Two pins, 44 mm apart along x, line up the halves of a robot tool changer. The other one fixes the centre. This one only stops turning, and must allow 0.03 mm of spacing error. Datum: its own axis and the joint plane, z up.

1. It stands in an 8 H7 aluminium hole, z -17.5 to -6.5, chamfered 0.3 mm, fitted from above.
2. It passes through an 8.3 mm wide slot in a sliding latch, up to z 4.8. The slot's ends stop against it.
3. It enters a hard bush: mouth 8 mm at z 5.2, bore 5.99 mm from z 6.4 to 8.4, then 7 mm wide to z 15.2 and 6.6 mm to z 19.
4. It takes 1,360 N along y in that bore.
5. It finds the bush from 1.5 mm off centre and 1° tilted.
6. Sideways play is at most 0.04 mm.

The yearly need is 1,000.

The load acts 14 mm above the seat's mouth, so the shank stays 8.03 mm thick up to z 4.3: 1,360 x 14 / 50.8 = 375 MPa. Hardened 100Cr6 carries that and resists wear from the latch. The pin is turned, hardened and ground.

Above the shank a 5.97 mm land ends at z 8, so it overlaps the bore by only 1.6 mm. A 5.7 mm pilot follows and lets a tilted tool start. The tip narrows to 3.6 mm, which the 8 mm mouth catches from 2.2 mm off centre.

Four flats leave two round lands, 1.6 mm wide, facing ±y. They take the turning load. Along x the flats stand about 0.5 mm back, so the lands' width sets the limit: with 0.02 mm of play they allow just under 0.04 mm of spacing error. The step at the top of the shank is where the press sleeve pushes, so the tip is never loaded. A slim taper at the foot starts the pin in its hole.

The part in FreeCAD (millimetres):

```python
"""Diamond pin. Here z starts at the pin's foot, 17.5 mm below the joint plane."""

import FreeCAD as App
import Part
from FreeCAD import Vector

PRESS = 0.03
PRESS_LEAD = 0.25
PRESS_LEAD_L = 1
PIN_L = 36
SHANK_D, SHANK_L, PIN_ROOT = 8, 21.8, 0.4
PIN_D, PIN_PLAY, PIN_LAND_END = 6, 0.03, 25.5  # the bush closes by 0.01 when it is pressed in
PILOT_D, PILOT_BLEND, PIN_TIP_D, PIN_TIP_L = 5.7, 0.5, 3.6, 3
DIAMOND_Y, DIAMOND_RELIEF = 4.2, 0.5  # lands 1.6 wide
DIAMOND_Z = SHANK_L + PIN_ROOT


def pressed_end(d, press=PRESS):
    r = (d + press) / 2
    return [(r - PRESS_LEAD, 0), (r, PRESS_LEAD_L)]


def pin_outline():
    shank, land, pilot = (SHANK_D + PRESS) / 2, (PIN_D - PIN_PLAY) / 2, PILOT_D / 2
    shoulder = [(shank, SHANK_L), (land + PIN_ROOT, SHANK_L), (land, SHANK_L + PIN_ROOT)]
    tip = [(pilot, PIN_LAND_END + PILOT_BLEND), (pilot, PIN_L - PIN_TIP_L), (PIN_TIP_D / 2, PIN_L)]
    return pressed_end(SHANK_D) + shoulder + [(land, PIN_LAND_END)] + tip


def turned(outside, inside):
    points = [Vector(r, 0, z) for r, z in outside + inside]
    profile = Part.Face(Part.makePolygon(points + points[:1]))
    return profile.revolve(Vector(0, 0, 0), Vector(0, 0, 1), 360)


def make_round_pin():
    return turned(pin_outline(), [(0, PIN_L), (0, 0)])


def diamond_outline():
    """The four flats of the diamond pin; its two lands stay round."""
    x, y = PIN_D / 2 - DIAMOND_RELIEF, DIAMOND_Y
    points = [Vector(x, 0, 0), Vector(0, y, 0), Vector(-x, 0, 0), Vector(0, -y, 0)]
    return Part.Face(Part.makePolygon(points + points[:1]))


diamond = diamond_outline().translated(Vector(0, 0, DIAMOND_Z)).extrude(Vector(0, 0, PIN_L))
relief = Part.makeCylinder(PIN_D, PIN_L, Vector(0, 0, DIAMOND_Z)).cut(diamond)

result = make_round_pin().cut(relief)
Part.show(result)
```
